- Carries the middle of an assembly bench's worktop, from the front rail of the base to the rear one.
- The rails' inner faces are 850 mm apart. Their tops are level with the underside of the worktop plate, which must rest on this part.
- Each rail has an open T-slot, 10.2 mm wide, centred 22.5 mm below its top. Opposite the slot, a 6 mm hole lets a hex key through.
- Two are fitted, 150 mm left and right of the bench's centre.
- The left one also carries the frame's earth stud, on an M5 hammer nut in an open slot of its underside, 575 mm behind the front rail's inner face.
- Load: 500 N downward at mid-length, from press, fixture and the operator's pull. The pressing force itself closes within the worktop plate.
- Below it, keep 60 mm under the plate as the limit.
- Indoors, some oil. Must come out with hand tools.
- 24 a year.

A plain beam with two square ends suits slotted 45 x 45 mm profile in anodised 6063, sawn to 850 mm. It needs no welding, and its core lines up with the rails' slots, 22.5 mm down.

As a simple beam with a second moment of about 116,000 mm⁴, it sags 500 x 850³ / (48 x 70,000 x 116,000) = 0.8 mm. The stress is 500 x 850 / 4 / 5,200 = 20 MPa. The worktop plate takes part of that load, so the real sag is less.

Each end gets one 13 mm cross hole, 34 mm deep and 35 mm from the end. It takes a barrel nut, into which an anchor bolt runs along the core; the bolt's head sits in the rail's slot and is tightened through the key hole. Both cross holes open downward, so the face under the worktop stays whole. A drill jig places them.

The model, in build123d:

```python
"""Cross member. It runs along z from the front rail, which its end at z = 0 meets; y is up, so the cross holes open toward -y."""

from build123d import *

RIGHT, BACK, UP = Vector(1, 0, 0), Vector(0, 1, 0), Vector(0, 0, 1)
FRONT = -BACK
BELOW = (Align.CENTER, Align.CENTER, Align.MAX)
P, HALF = 45, 22.5
PROFILE_R, CORE, LIP, PROFILE_WALL = 3, 10.2, 3, 1.6
SLOT = [(5.1, 23), (5.1, HALF - LIP), (10.2, HALF - LIP), (10.2, 11.6), (6.6, 8)]  # one flank, from the core's centre
CORNER_VOID = 9
MIDDLE_VOID = [(14.5, 6.6), (10.7, 10.4), (10.7, HALF - PROFILE_WALL)]  # a quarter
BARREL_D, BARREL_AT, BARREL_DEPTH = 13, 35, 34  # the connector's cross hole
ACCESS = 6  # key hole to each connector
DEPTH = 940
SIDE_L = DEPTH - 2 * P


def at(point, z=UP, x=None):
    """A place at the point, with its z axis (and x axis) along the given ways."""
    return Location(Plane(Vector(point), x_dir=x, z_dir=z))


def spots(normal, *points):
    """Places for features on a face that looks along normal."""
    return Locations(*[at(point, normal) for point in points])


def bore(d, depth):
    Cylinder(d / 2, depth, align=BELOW, mode=Mode.SUBTRACT)


def profile_section(double=False):
    """45 x 45, or 45 x 90 with its long side along x."""
    cores = (-HALF, HALF) if double else (0,)
    width = P * len(cores)
    with BuildSketch() as section:
        RectangleRounded(width, P, PROFILE_R)
        with Locations(*[(x, 0) for x in cores]):
            Circle(CORE / 2, mode=Mode.SUBTRACT)
        faces = [(x, turn) for x in cores for turn in (0, 180)] + [(cores[0], 90), (cores[-1], -90)]
        with Locations(*[Location((x, 0), turn) for x, turn in faces]):
            Polygon(*SLOT[::-1], *[(-x, y) for x, y in SLOT], align=None, mode=Mode.SUBTRACT)
        with GridLocations(width - 2 * PROFILE_WALL - CORNER_VOID, P - 2 * PROFILE_WALL - CORNER_VOID, 2, 2):
            RectangleRounded(CORNER_VOID, CORNER_VOID, 1.4, mode=Mode.SUBTRACT)
        if double:
            upper = MIDDLE_VOID + [(-x, y) for x, y in MIDDLE_VOID[::-1]]
            Polygon(*upper, *[(-x, -y) for x, y in upper], align=None, mode=Mode.SUBTRACT)
    return section.sketch


length = SIDE_L
double = False
ends = (0, 1)
across_x = ()
across_y = ()
d = ACCESS

cores = (-HALF, HALF) if double else (0,)
with BuildPart() as bar:
    extrude(profile_section(double), length)
    if ends:
        with spots(FRONT, *[(x, -HALF, length - BARREL_AT if end else BARREL_AT) for x in cores for end in ends]):
            bore(BARREL_D, BARREL_DEPTH)
    if across_x:
        with spots(RIGHT, *[(cores[-1] + HALF, 0, z) for z in across_x]):
            bore(d, P * len(cores))
    if across_y:
        with spots(FRONT, *[(x, -HALF, z) for x in cores for z in across_y]):
            bore(d, P)

result = bar.part
```
